We need a part that holds a gearmotor down on the flat deck of a small racing robot. From centre line, axle and deck, x runs outboard, y forward and z up.

- The motor is a round can, 15.8 to 16 mm, on the deck from x 19.5, where its end must be located, to 59.5. Tags, a capacitor and leads come out at 19.5, within 6 mm of its axis.
- A rubber pad, 18 × 8 × 4 mm, long side along x, centred at x 31, sticks to your part. A 16 mm can must squeeze it to 3.1 mm, for about 60 N; leave it 0.5 mm all round.
- The wheel starts at x 45.5 and lifts with 14 N at x 57.5.
- A circuit board lies at z 25, on hexagon posts 5.5 mm across flats at x 25.25, y 19.9 and −25.1.

The other side mirrors this. Make 1,000 a year; drill the deck to suit.

A bridge over the can, open below, can be injection-moulded in ABS without undercuts, with 1° of draft.

The bed's radius is 8.1 mm, which leaves a 16 mm can 0.1 mm of play. The pad's pocket ends 19.1 mm above the deck: 16 for the can plus 3.1 for the squeezed pad. About its inner end, the pad holds a 16 mm can with 60 × 11.5 = 690 N·mm against the wheel's 14 × 38 = 532; a smaller can may lift slightly. A hump keeps 2 mm of wall over the pocket, 3.9 mm under the board.

At the inner end a lip stops the end cap; its 6.6 mm radius passes the capacitor and leads.

The feet are 2.5 mm thick, with four M3 clearance holes at 23.5 × 28.5 mm. A waist of 26 mm, cut on both sides, clears the front post, also when the part is turned half round for the other motor.

The part in CadQuery (millimetres):

```python
"""Motor holder. x = 0 lies 28 mm outboard of the robot's centre line, y = 0 is the axle and z = 0 the deck; +x points to the wheel."""

import math

import cadquery as cq

M3_CLEAR = 3.4
MOTOR_D = 16
MOTOR_L = 40
MOTOR_X = 59.5
HOLDER_X, HOLDER_PITCH = 28, (23.5, 28.5)
WALL, FOOT_T, LUG_R, DRAFT = 2, 2.5, 4, 1
BED_R = MOTOR_D / 2 + 0.1  # lines the motor up with the axle without bearing on it
GRIP, GRIP_X, GRIP_SQUEEZE, GRIP_ROOM = (18, 8, 4), 3, 0.9, 0.5  # self-adhesive EPDM of 40 Shore A, with room to bulge
WAIST = (14, 26)  # room for the standoffs
LIP = 1.5  # the motor's end cap seats against it, which sets the wheel clear of the deck
HOLDER_L, HOLDER_W = (pitch + 2 * LUG_R for pitch in HOLDER_PITCH)
MOTOR_SEAT = MOTOR_X - MOTOR_L - HOLDER_X
GRIP_Z = MOTOR_D - GRIP_SQUEEZE
SIDES = (-1, 1)
SLOPE = math.tan(math.radians(DRAFT))


def corners(pitch):
    return [(i * pitch[0] / 2, j * pitch[1] / 2) for i in SIDES for j in SIDES]


def arch(radius, start, end):
    """A U along x about the motor's axis, from the deck up, with draft on its sides and ends."""
    height = MOTOR_D / 2 + radius
    side = radius * math.cos(math.radians(DRAFT))
    spring = MOTOR_D / 2 + radius * math.sin(math.radians(DRAFT))
    foot = side + spring * SLOPE
    lean = 2 * height * SLOPE
    ends = (
        cq.Workplane("XZ")
        .polyline([(start, 0), (end, 0), (end - lean, 2 * height), (start + lean, 2 * height)])
        .close()
        .extrude(2 * radius, both=True)
    )
    return (
        cq.Workplane("YZ", origin=(start, 0, 0))
        .moveTo(-foot, 0)
        .lineTo(foot, 0)
        .lineTo(side, spring)
        .threePointArc((0, height), (-side, spring))
        .close()
        .extrude(end - start)
        .intersect(ends)
    )


def grip_box(wall):
    """The grip's pocket in the roof or, with a wall, the hump over it."""
    room = GRIP_ROOM + wall
    depth = MOTOR_D / 2

    def section(spread):
        return (
            cq.Sketch()
            .rect(GRIP[0] + 2 * (room + spread), GRIP[1] + 2 * (room + spread))
            .vertices()
            .fillet(room + GRIP_ROOM + spread)
        )

    return (
        cq.Workplane("XY", origin=(GRIP_X, 0, GRIP_Z + GRIP[2] + wall - depth))
        .placeSketch(section(depth * SLOPE), section(0).moved(cq.Location(cq.Vector(0, 0, depth))))
        .loft()
        .faces(">Z")
        .edges()
        .fillet(room)
    )


def motor_tunnel(reach):
    """The motor's bed, the narrower way out for its leads, and the grip's pocket."""
    seat = MOTOR_SEAT - MOTOR_D * SLOPE
    return arch(BED_R, seat, reach).union(arch(BED_R - LIP, -reach, 0)).union(grip_box(0))


# the seam between the hump and the arch's roof
roof = MOTOR_D / 2 + BED_R + WALL
seam = cq.selectors.BoxSelector(
    (MOTOR_SEAT - WALL / 2, -BED_R, GRIP_Z),
    (HOLDER_L / 2 - WALL / 4, BED_R, roof + 0.25),
    boundingbox=True,
)
body = (
    arch(BED_R + WALL, MOTOR_SEAT - WALL, HOLDER_L / 2)
    .union(grip_box(WALL))
    .edges(seam)
    .fillet(WALL / 4)
)

waist = (
    cq.Workplane("XY")
    .pushPoints([(0, j * (WAIST[1] + HOLDER_W) / 2) for j in SIDES])
    .rect(WAIST[0], HOLDER_W)
    .extrude(FOOT_T)
    .edges("|Z")
    .fillet(WALL)
)
feet = (
    cq.Workplane("XY")
    .rect(HOLDER_L, HOLDER_W)
    .extrude(FOOT_T)
    .edges("|Z")
    .fillet(LUG_R)
    .cut(waist)
    .edges("|Z")
    .filter(lambda e: abs(e.Center().x) < WAIST[0] / 2 + 0.1 and abs(e.Center().y) > HOLDER_W / 2 - 0.1)
    .fillet(WALL / 2)
)
holes = cq.Workplane("XY").pushPoints(corners(HOLDER_PITCH)).circle(M3_CLEAR / 2).extrude(FOOT_T)

root = cq.selectors.BoxSelector(
    (-HOLDER_L, -WAIST[1] / 2 + 0.1, FOOT_T - 0.1),
    (HOLDER_L, WAIST[1] / 2 - 0.1, FOOT_T + 0.1),
)
holder = (
    body.union(feet.cut(holes))
    .edges("|X")
    .edges(root)
    .fillet(WALL / 4)
    .cut(motor_tunnel(HOLDER_L))
)

result = holder
```
